The tray of a fruit tester must lift off by hand for washing and go back on its drive without tools. This part joins the tray's disc to a seat that stays on the motor shaft. Datum: the disc's underside on the axis, which is also the seat's upper face.

- Disc: acrylic, 4 mm thick; its opening will be cut to suit.
- Seat: flat face 44 mm across, of magnetic stainless steel, with a spigot 15.95 mm in diameter and 8.4 mm high.
- Drive pin on the seat: 4 mm diameter, at radius 16.5, standing 5 mm up.
- The spigot must centre the tray while it is being lowered.
- Torque: 2.1 N m at most, both ways.
- Worst one-sided load: needs 11 N of hold-down at the axis. Aim for twice that, yet let the tray lift off by hand.
- Water, juice, 5 to 35 °C.
- 100 a year.

The seat is magnetic, so magnets can hold the tray down with nothing to undo. I bond in four of 6 x 3 mm at radius 13, between spigot and outer wall. I expect about 24 N from them, to be tested.

The body is a 31 mm square with two rounded noses. Below its top part the square shrinks to 29 mm, which leaves a 1 mm ledge that lies on the disc. Square and noses key it, so the glue doesn't carry the torque alone.

One nose holds the 4.1 mm hole for the pin. At 2.1 N m the pin pushes with 2.1 / 0.0165 = 127 N on about 4 x 4 mm of plastic, 8 MPa, which PETG bears. The 16 mm bore is 8.5 mm deep and clears the spigot's end. The underside stays 0.2 mm off the seat, so the disc lies on it and not the hub.

It is printed solid, on its top, with the pockets upward. Bore and pin hole are then sized in one holding, because their distance decides whether the tray drops on.

The model, in CadQuery:

```python
"""Hub. Keyed and bonded into the disc, on which its ledge lies; it stays clear of the seat. The origin lies in the disc's underside."""

import cadquery as cq

lead_in = 0.4
hub_w, hub_h, hub_r, hub_hole, nose_d, nose_y = 31, 10, 3, 8, 8, 16.5
hub_ledge, hub_gap, bond_line = 1, 0.2, 0.1
hub_bore = 16
hub_bore_l = 8.5
pin_hole_d = 4.1
pin_hole_l = 6.5
magnet_d, magnet_t, magnet_r, magnets = 6, 3, 13, 4
disc_t = 4


def hub_plan(ledge=0):
    """A square with two noses; less its ledge, it is the part that lies in the disc."""
    width = hub_w - 2 * ledge
    return (
        cq.Sketch()
        .rect(width, width)
        .vertices()
        .fillet(hub_r)
        .reset()
        .slot(2 * nose_y, nose_d, angle=90)
        .clean()
    )


upper = (
    cq.Workplane("XY", origin=(0, 0, disc_t))
    .placeSketch(hub_plan())
    .extrude(hub_h - disc_t)
    .faces(">Z")
    .edges()
    .chamfer(1)
)
lower = (
    cq.Workplane("XY", origin=(0, 0, disc_t))
    .placeSketch(hub_plan(hub_ledge))
    .extrude(hub_gap - disc_t)
)
hub = upper.union(lower).faces("<Z").edges().chamfer(lead_in)

# From below: the bore for the spigot, the hole for the drive pin, and the magnets' pockets
result = (
    hub.faces("<Z")
    .workplane(origin=(0, 0, hub_gap))
    .pushPoints([(0, 0)])
    .hole(hub_hole)
    .pushPoints([(0, 0)])
    .cskHole(hub_bore, hub_bore + 2 * lead_in, 90, hub_bore_l)
    .polarArray(magnet_r, 45, 360, magnets)
    .hole(magnet_d + 2 * bond_line, magnet_t - hub_gap + bond_line)
    .pushPoints([(0, -nose_y)])  # y is reversed, seen from below
    .cskHole(pin_hole_d, pin_hole_d + 2 * lead_in, 90, pin_hole_l)
)
```
